In a robot joint's strain wave gear, a thin steel cup passes the output torque to a bearing ring through its boss. This piece spreads the screws' force over that boss.

- Cup: boss Ø72, 4 mm thick; beyond Ø72 its floor is a thin diaphragm that flexes and must not be touched.
- Screws: eight M12x25, grade 12.9, equally spaced on Ø54, into the bearing ring under the boss. They need at least 15 mm of thread there.
- Middle: a Ø30 cable tube passes through.
- Above the boss: 29 mm of room, screw heads included.
- Torque: 1080 Nm at peak, carried by friction alone.
- Runs in grease. 800 a year.

Friction carries the torque, so clamp force decides everything. With a friction of 0.15 each screw must hold 1080 / (0.027 × 0.15 × 8) = 33 kN. To keep that after scatter and settling, each is tightened to 60 kN, which grade 12.9 allows. Under an M12 head, Ø18 on a Ø13 hole, that is 60,000 / 122 = 490 MPa. Aluminium 6061 yields at about 275 MPa; C45 steel carries some 630 MPa under a screw head.

The ring is turned, parted off, drilled and then ground flat, since a warped ring would load the boss in spots. It is 4 mm thick, which with the boss leaves 17 mm of thread in the bearing ring.

The outside is Ø74, for 3.5 mm of metal beyond the holes. A 2 mm chamfer on the lower edge ends the contact at Ø70, 1 mm inside the boss's edge all round. Only the screws centre the ring, and in their Ø13 holes it can lie 0.5 mm off, which still leaves 0.5 mm. A 1 mm chamfer would end the contact at Ø72, exactly at the boss, and the ring could press on the diaphragm by 0.5 mm on one side. The Ø31 bore clears the cable tube by 0.5 mm all round when centred. A ring that lies 0.5 mm off can just touch the tube, which does no harm, as both turn together.

CAD program (build123d, mm):

```python
"""Large clamp ring."""

from dataclasses import dataclass
from math import cos, radians, sin
from types import SimpleNamespace
from build123d import *

PITCH = {2: 0.4, 2.5: 0.45, 3: 0.5, 4: 0.7, 5: 0.8, 6: 1, 8: 1.25, 10: 1.5, 12: 1.75}
CLEAR = {2: 2.4, 2.5: 2.9, 3: 3.4, 4: 4.5, 5: 5.5, 6: 6.6, 8: 9, 10: 11, 12: 13}
HEAD = {2: 3.8, 2.5: 4.5, 3: 5.5, 4: 7, 5: 8.5, 6: 10, 8: 13, 10: 16, 12: 18}  # ISO 4762
GLAND_DEPTH = 0.75
GLAND_IN = 1.25
TUBE_CORD = 1
TRACK_UNDER = 0.1  # the shaft seal's track under the bearing seat, so that the bearing passes it; within the h11 of ISO 6194
HUB_FLOAT = 0.8  # the motor shaft's seat and flats run on under the brake's hub, so that the brake's springs press its disc on the fixed plate
WAVE_PILOT = 3  # motor shaft in the wave generator
SPRING_T = 1  # wave spring as fitted
CLIP_T = 1.5
CLIP_LAND = 0.08
LOWER_PILLAR, UPPER_PILLAR = 7, 8
ENCODER_T = 3
RING_T = 6
EFFICIENCY = 0.75  # of a strain wave gear


class Size(SimpleNamespace):
    """One size of joint module. Heights z_ count from the edge of the seam ring on the output flange, toward the cap."""

    def derived(self):
        """Adds the sizes that follow from the given ones."""
        s = self
        s.r = s.d / 2
        s.inner = s.r - s.wall
        s.rim_r = s.r - s.seam_t
        s.step_r = s.rim_r - s.slide_t
        s.room_r = s.cup_d / 2 + 1.5
        s.gear_seal_r = s.room_r + GLAND_IN * s.cord
        s.hub_seal_r = (s.tube_d + 7 + s.cord) / 2
        s.tube_root_r = s.tube_d / 2 - GLAND_DEPTH * TUBE_CORD
        s.track_d = s.bearing[1] - TRACK_UNDER
        s.z_head = s.land - PITCH[s.port_screws[0]]
        s.z_mouth = s.seam - s.land
        s.z_outer = s.flange_floor + 1
        s.z_cup = s.roller_width
        s.z_gear = s.z_cup + s.cup_length
        s.z_spline = s.z_gear - s.spline_width
        s.z_wave = s.z_gear - 1 - s.wave_width
        s.z_shaft = s.z_gear - 1 - WAVE_PILOT
        s.z_floor = s.z_gear + s.floor
        s.z_track = s.z_floor - s.bearing[3] - SPRING_T / 2
        s.z_stack = s.z_floor - s.trough + 1 + s.end_turns
        s.z_plate = s.z_stack + s.stack + s.end_turns + 1
        s.z_brake = s.z_plate + s.plate
        s.z_rear = s.z_brake - s.bearing[3]
        s.z_hub = s.z_brake + CLIP_T + CLIP_LAND * s.bearing[1]
        s.z_flats = s.z_hub - HUB_FLOAT
        s.z_pillar = s.z_brake + s.brake_height
        s.z_encoder = s.z_pillar + LOWER_PILLAR
        s.z_motor_ring = s.z_encoder - 0.5 - RING_T
        s.z_tube_bearing = s.z_motor_ring + RING_T - s.tube_bearing[3]
        s.z_tube_seal = s.z_tube_bearing + s.tube_bearing[3] / 2
        s.z_output_ring = s.z_encoder + ENCODER_T + 0.5
        s.z_board = s.z_encoder + ENCODER_T + UPPER_PILLAR
        s.pilot_r = s.carrier_d / 2 + 0.5
        s.rated, s.peak = (round(min(limit, torque * s.ratio * EFFICIENCY)) for limit, torque in zip(s.gear_limits, s.torques))
        s.amps = s.torques[0] / s.torque_constant
        return s


def radial(r, angle):
    return r * cos(radians(angle)), r * sin(radians(angle)), angle


def sockets(**entries):
    """From J1 on: family, the mouth as (x, y, the way it faces), and the nets from pin 1 on."""
    return {name: SimpleNamespace(ref=f"J{k + 1}", family=family, mouth=mouth, nets=nets.split()) for k, (name, (family, mouth, nets)) in enumerate(entries.items())}


def unit_sockets(r, motor_reader, output_reader, brake):
    return dict(motor_reader=("GH", radial(r, motor_reader), "+3V3 GND SCK1 MISO1 MOSI1 CS1"), output_reader=("GH", radial(r, output_reader), "+3V3 GND SCK2 MISO2 MOSI2 CS2"),
                brake=("GH", radial(r, brake), "SAFE BRAKE"))


MOTOR_LEAD = 180  # opposite the side port
POWER_NETS, CONTROL_NETS = "+48V +48V +48V GND GND GND", "LOGIC_FEED A SAFE_FEED B"
ARM_BOARD = SimpleNamespace(
    name="Arm drive board", d=140, hole=26, liner="Arm board grommet", bore=19, pillar_r=50, tie=(-15, -15), heat_pad=(0, 39, 42, 22),
    sockets=sockets(axis=("Mega-Fit", (5, -49, 180), POWER_NETS), port=("Mega-Fit", (51, -5, 0), POWER_NETS), motor=("Mega-Fit", radial(51, MOTOR_LEAD), "U U V W W U V V - W"),
                    **unit_sockets(68, 205, 250, 305), thermistor=("GH", radial(68, 160), "WINDING - GND"),
                    port_control=("Micro-Fit", (58, 12, 0), CONTROL_NETS), axis_control=("Micro-Fit", (-38, -22, 30), CONTROL_NETS)))
LARGE = Size(
    name="Large", d=180, seat=112, collar=6, seam=10, seam_t=1.5, rim_height=68, rim_slant=20,
    cap_top=112, crown=3, cap_edge=11, cap_wall=2.5, cap_screws=(4, 10, 6, 78), lug_seat=12, lug=10,
    # housing and output flange
    wall=5.5, mouth_d=172, mouth_depth=9, spigot_d=144, spigot=12, flange_floor=6, port_ring=20, port_screws=(6, 20, 18, 80), dowel=6, land=2.5, slide_t=1, cord=2,
    stock=2.5, shelf=16, flare=6, shelf_screws=(6, 25, 12, 68.5), shelf_notch=8, tube_d=30, tube_bore=25,
    # crossed roller bearing and size 45 strain wave gear
    gear_size=45, ratio=160, gear_limits=(819, 1147), gear_d=145, roller_d=110, roller_width=26, roller=8, roller_kn=(31, 45), lip_seal=(120, 4), flange_screws=(8, 25, 12, 43),
    cup_d=115, cup_length=56, boss_d=72, boss=4, clamp=4, cup_screws=(12, 25, 8, 27), spline_width=19, stack_screws=(5, 75, 24, 67),
    wave_width=18, wave_screws=(4, 25, 4, 20.5),
    # motor, brake and encoders
    carrier_d=123, carrier_flange=149, floor=15, stator_d=115, stator_bore=74, stack=36, end_turns=7, trough=0, rotor_bore=56, lead_slot=20,
    bearing=("6810", 50, 65, 7), tube_bearing=("6706", 30, 37, 4), seal=5, seal_d=62, plate=11, hub_d=48, hub_flats=45, ring_bore=44, ring_d=54,
    brake_d=110, brake_height=20, brake_screws=(4, 20, 3, 50), board=ARM_BOARD,
    torques=(6, 9), torque_constant=0.14, brake="9.5 Nm 14 W", leads=dict(motor=85, thermistor=80, brake=46, motor_reader=60, output_reader=55),
    grams=dict(roller=(1480, 840), cup=270, spline=800, wave=1020, stator=1520, rotor=480, brake=(930, 130), ring=35)).derived()


class Round(float):
    """A corner's radius in a profile; a plain number there is a chamfer."""


@dataclass
class Holes:
    """Like holes. Each place has its z pointing out of the metal."""
    places: list
    d: float
    depth: float
    kind: str = "drill"  # or tap, ream
    through: bool = False
    counterbore: tuple = None  # diameter, depth
    countersink: float = 0
    pitch: float = 0

    def __post_init__(self):
        self.pitch = self.pitch or (PITCH[self.d] if self.kind == "tap" else 0)
        self.core = round(self.d - (0.2 if self.kind == "ream" else self.pitch), 2)
        self.core_depth = self.depth + (0 if self.through else {"drill": 0, "ream": 1, "tap": 2 * self.pitch}[self.kind])


FLIP = Rot(180, 0, 0)


def circle_of(count, r, z, start=0, down=False):
    return [Rot(0, 0, start + 360 * k / count) * Pos(r, 0, z) * (FLIP if down else Location()) for k in range(count)]


def bolt_circle(screws, z, down=False):
    count, r = screws[2:]
    return circle_of(count, r, z, 180 / count, down)


def passing(places, thread, depth, sunk=0):
    return Holes(places, CLEAR[thread], depth, through=True, counterbore=(HEAD[thread] + 0.5, sunk) if sunk else None)


def section(points):
    """Half section of a round piece from corners (r, z), (r, z, chamfer) or (r, z, Round(radius))."""
    with BuildSketch(Plane.XZ) as sketch:
        with BuildLine():
            Polyline(*[p[:2] for p in points], close=True)
        make_face()
        for r, z, size in (p for p in points if len(p) == 3):
            (fillet if isinstance(size, Round) else chamfer)(sketch.vertices().sort_by_distance((r, z, 0))[0], float(size))
    return sketch.sketch


def turned(points, *patterns):
    """A revolved profile with its holes."""
    with BuildPart() as piece:
        revolve(section(points), Axis.Z)
        drill(*patterns)
    return piece.part


def drill(*patterns):
    """Cuts the holes into the piece that is being built."""
    for h in patterns:
        mouth = [(h.d / 2, 0.2)]
        if h.counterbore:
            mouth = [(h.counterbore[0] / 2, 0.2), (h.counterbore[0] / 2, -h.counterbore[1]), (h.d / 2, -h.counterbore[1])]
        if h.countersink:
            mouth = [(h.countersink / 2 + 0.2, 0.2), (h.d / 2, (h.d - h.countersink) / 2)]
        core = [(h.core / 2, -h.depth), (h.core / 2, -h.core_depth)] if h.core_depth > h.depth else []
        hole = turned([(0, 0.2), *mouth, (h.d / 2, -h.depth), *core, (0, -h.core_depth)])
        add([place * hole for place in h.places], mode=Mode.SUBTRACT)


def clamp_ring_profile(s):
    """The chamfer keeps the contact on the cup's boss, even when the ring lies off centre by the play of its screws."""
    return [(s.tube_d / 2 + 0.5, 0), (s.boss_d / 2 + 1, 0, 2), (s.boss_d / 2 + 1, s.clamp), (s.tube_d / 2 + 0.5, s.clamp)]


def clamp_ring_holes(s):
    return [passing(bolt_circle(s.cup_screws, s.clamp), s.cup_screws[0], s.clamp)]


s = LARGE

result = turned(clamp_ring_profile(s), *clamp_ring_holes(s))
```
